- Job: keep a toy figure's bat in its hands against a 90 N pull, and let a child turn it with some friction so that it stays as set.
- Datum: the bat's axis, where it leaves the inner face of an ABS rib; lengths run away from the rib.
- Bat: a groove 13.3 mm across at its root, from 0 to 6.5 mm, then a 16.7 mm flange. The pull is toward the rib.
- O-ring 13 × 2: sits in the groove, and is the source of the friction.
- Access: from one side only, square to the bat, after the bat is in.
- Room: 11.4 mm beyond the axis in the direction of entry, and 22.3 mm high. The rib's face runs back 15 mm on the entry side.
- Never removed. 200,000 a year.

Entry from one side calls for a fork. It is 6.2 mm long in the 6.5 mm groove and 21.2 mm high, and its tips are flared to find the bat.

The slot has two widths. Next to the rib the cheeks are 16.4 mm apart, which squeezes the O-ring's cord from 2 to 1.55 mm on both sides. The friction should be about 0.07 N m, to be tested. Beyond them a 2 mm web closes to 13.9 mm. It clears the groove's root by 0.3 mm a side and catches the flange by 1.4 mm.

A pull drives the web toward the rib, so the fork is pressed on its seat and the cement only keeps it in place. Each edge of the web takes 45 N on a 1.25 mm overhang some 12 mm long, about 7 MPa.

ABS cements to the ABS rib and moulds in a straight pull. A 6 mm tab at the back serves to push it home.

The model, in CadQuery:

```python
"""Bat keeper. A stiff fork, pushed in from inside the chest. Its web stands before the bat's flange, and its two cheeks pinch the ring."""

import math
import cadquery as cq

DRAFT = 2.0
POST_DRAFT = 0.7
KEEPER_H = 21.2
KEEPER_L = 6.2
KEEPER_WEB = 2
KEEPER_PLAY = 0.3
KEEPER_TIP, KEEPER_BACK, KEEPER_TAB, KEEPER_LEAD_IN = 11.3, 1, 6, 0.8
RING_BORE, RING_CORD, RING_SQUEEZE = 13, 2, 0.45  # O-ring 13 x 2: pinched at two places, it holds the blade's tilt with 0.07 N m
SHANK_ROOT_D = RING_BORE + 0.3  # the ring is stretched onto it
KEEPER_GAP = SHANK_ROOT_D + 2 * (RING_CORD - RING_SQUEEZE)


def lean(depth, angle=DRAFT):
    """What a drafted face gains over a depth."""
    return depth * math.tan(math.radians(angle))


def keeper_slot(width, depth, back=0.0):
    """A drafted slot, of this width at half its depth. It widens at the keeper's tips as a lead-in."""
    half, mouth = width / 2 + lean(depth / 2, POST_DRAFT), KEEPER_TIP - 3 * KEEPER_LEAD_IN
    side = [(back, half), (-mouth, half), (-KEEPER_TIP - KEEPER_LEAD_IN, half + KEEPER_LEAD_IN)]
    return (
        cq.Workplane("XY")
        .polyline(side + [(x, -y) for x, y in reversed(side)])
        .threePointArc((back + half, 0), (back, half))
        .close()
        .extrude(depth, taper=POST_DRAFT)
    )


tab = cq.Workplane("XY").box(
    KEEPER_BACK + KEEPER_H / 2 + KEEPER_TAB, KEEPER_TAB, KEEPER_WEB, centered=(False, True, False)
)

result = (
    cq.Workplane("XY")
    .moveTo(KEEPER_BACK, -KEEPER_H / 2)
    .threePointArc((KEEPER_BACK + KEEPER_H / 2, 0), (KEEPER_BACK, KEEPER_H / 2))
    .lineTo(-KEEPER_TIP + KEEPER_LEAD_IN, KEEPER_H / 2)
    .lineTo(-KEEPER_TIP, KEEPER_H / 2 - KEEPER_LEAD_IN)
    .lineTo(-KEEPER_TIP, -KEEPER_H / 2 + KEEPER_LEAD_IN)
    .lineTo(-KEEPER_TIP + KEEPER_LEAD_IN, -KEEPER_H / 2)
    .close()
    .extrude(KEEPER_L, taper=POST_DRAFT)
    .union(tab)
    .cut(keeper_slot(KEEPER_GAP, KEEPER_L - KEEPER_WEB, KEEPER_BACK))
    .cut(keeper_slot(SHANK_ROOT_D + 2 * KEEPER_PLAY, KEEPER_L))
)
```
